This part hangs the battery beneath a drone with four rotor ducts. Datum: the craft's centre, x forward.

- Four posts with M3 threads end on its upper face at (±29.1, ±29.1).
- The battery is 140 x 50 x 48 mm and weighs 720 g; it lies along x below, on a 2 mm pad.
- Two straps, 20 wide and 1.2 thick, go round battery and plate at x = ±14.
- Four power leads, 5 mm thick at 5.2 mm pitch, run rearward on top. They must be tied down at x = -64 with a 3.6 mm cable tie.
- With no camera aboard, full throttle multiplies the battery's weight by 4.8, giving 34 N.
- Keep out of the air leaving the ducts: radius 66 mm about (±80, ±80).
- Chafed leads must not short through it.
- 400 a year.

The plate lies between power leads and a battery, so it should insulate. Phenolic laminate does, and routing cuts the whole outline and every slot in one setting.

At 2 mm it is strong enough. Even with all 34 N at mid-span between the posts, the moment is 34 x 58.2/4 = 495 N mm. Across a window and its strap slots 49 mm of width remain, and the stress is under 16 MPa.

Strap slots 23 x 2.6 mm stand at y = ±25.6, just outside the battery's sides, so the straps pull straight. The corners are cut back to follow the four air streams. Beside the posts their slanting edges run 66.5 mm from the ducts' axes, 0.5 mm clear of the streams, which leaves room for the router to stray; 0.7 mm further out they would stand 0.2 mm inside the streams. A tongue 30 mm wide runs back to x = -70, between the rear streams, and has a slot for the cable tie on each side of the four leads. Two 14 x 30 mm windows save weight where little load passes.

The model, in CadQuery:

```python
"""Battery plate."""

import math
import cadquery as cq

MOTOR_XY = 80
BOSS_R = 72  # from a duct's axis to its posts, one of which stands toward the craft's centre
THIN_T = 2
POST_IN = MOTOR_XY - BOSS_R / math.sqrt(2)
M3_CLEAR = 3.2
CORNER_R = 1.1
LEAD_PITCH = 5.2
TIE_X = -64
TIE_W = 3.6
TIE_T = 1.1
BATTERY = (140, 50, 48)
STRAP_X, STRAP_W, STRAP_T = 14, 20, 1.2
QUARTERS = [(1, -1), (-1, -1), (-1, 1), (1, 1)]  # front right, rear right, rear left, front left


def outline(corners, thickness):
    """A plate through corners (x, y, radius)."""
    body = cq.Workplane("XY").polyline([(x, y) for x, y, r in corners]).close().extrude(thickness)
    for x, y, r in corners:
        body = body.edges(cq.selectors.NearestToPointSelector((x, y, thickness / 2))).fillet(r)
    return body


def both_sides(corners):
    """The corners and their mirror image about the x axis."""
    return [*corners, *[(x, -y, *r) for x, y, *r in reversed(corners) if y]]


def square(half):
    return [(x * half, y * half) for x, y in QUARTERS]


INNER_POSTS = square(POST_IN)

tongue = [(-42, 15, 4), (TIE_X - 6, 15, 3)]  # the battery plug's leads are tied down on it
plate = outline(
    both_sides([(42, 16, 4), (34, 32, 4), (24, 42, 3), (-24, 42, 3), (-34, 32, 4), *tongue]), THIN_T
)  # the slanting edges clear the air streams by 0.5

windows = (
    cq.Workplane("XY")
    .rarray(2 * STRAP_X, 1, 2, 1)
    .rect(14, 30)
    .extrude(THIN_T)
    .edges("|Z")
    .fillet(4)
)

plate = (
    plate
    .pushPoints(INNER_POSTS)
    .circle(M3_CLEAR / 2)
    .cutBlind(THIN_T)
    .pushPoints(both_sides([(TIE_X, 2 * LEAD_PITCH + TIE_T / 2)]))
    .slot2D(TIE_W + 2 * CORNER_R, 2 * CORNER_R)
    .cutBlind(THIN_T)
    .rarray(2 * STRAP_X, BATTERY[1] + STRAP_T, 2, 2)
    .slot2D(STRAP_W + 3, 2.6)
    .cutBlind(THIN_T)
    .cut(windows)
)

result = plate
```
